- Job: the threaded mouth through which a drone's 10 L spray tank is filled. It must become one with the tank and never leak.
- Tank: HDPE, wall 3 mm, with a 33 mm hole in a flat land about 39 mm across. Heights count from this land.
- Cap: internal thread M38 x 4, 6 mm long, starting 5 mm below the cap's gasket seat. Its skirt ends 18 mm below that seat and must not touch the tank.
- Gasket: 28 mm bore, 1.6 mm thick when the cap is closed; it needs a flat rim.
- Loads: hand-tightening, and a can or hose leaning on the mouth.
- Contents: water-based spray and liquid fertiliser. Sun outside.
- 800 a year.

The neck has to join an HDPE tank for good, so it is HDPE too and is spin-welded: a 32.8 mm spigot centres it in the hole and the shoulder melts onto the land. A 33 mm spigot would have no play in the 33 mm hole, and would rub and melt there before the shoulder meets the land; 0.2 mm of play lets it spin.

At 800 a year I turn it from thick-walled tube. The closed cap's skirt reaches 18 - 1.6 = 16.4 mm below the rim; a 19 mm neck leaves 2.6 mm over the tank.

The M38 x 4 thread has a root of about 33.1 mm, hardly more than the spigot. Cut right down to the land, it would break through the shoulder and leave almost no weld at one point, and the tank could leak there. The closed cap's thread ends 5 + 6 - 1.6 = 9.4 mm below the rim, so the full thread stops 11 mm below the rim and the tool draws out within one more turn, 4 mm. That leaves 4 mm of whole 38 mm collar above the weld, and no groove is needed. The model doesn't have this thread yet: its neck is still a plain 38 mm cylinder. A 28 mm bore matches the gasket and leaves about 2.5 mm of wall under the thread. The spigot is 3 mm long and ends flush inside the tank, so it holds back no liquid when the tank is tipped out. A 1 mm chamfer starts the cap and leaves a flat rim from 28 to 36 mm; the thread's start cuts into it, but 28 to 33 mm stays whole for the gasket.

CAD program (CadQuery, mm):

```python
"""Filler neck. Spin-welded into the tank; thread M38 x 4, full for 11 mm from the rim."""

import cadquery as cq

TANK_WALL = 3
NECK_D = 38
NECK_LEN = 19
NECK_SPIGOT = 32.8               # 0.2 of play, to spin in the tank's 33 mm hole
NECK_BORE = 28
NECK_PROFILE = [
    (NECK_BORE / 2, -TANK_WALL),
    (NECK_SPIGOT / 2, -TANK_WALL),
    (NECK_SPIGOT / 2, 0),
    (NECK_D / 2, 0),
    (NECK_D / 2, NECK_LEN - 1),
    (NECK_D / 2 - 1, NECK_LEN),
    (NECK_BORE / 2, NECK_LEN),
]

result = (
    cq.Workplane("XZ")
    .polyline(NECK_PROFILE)
    .close()
    .revolve(360, (0, 0, 0), (0, 1, 0))
)
```
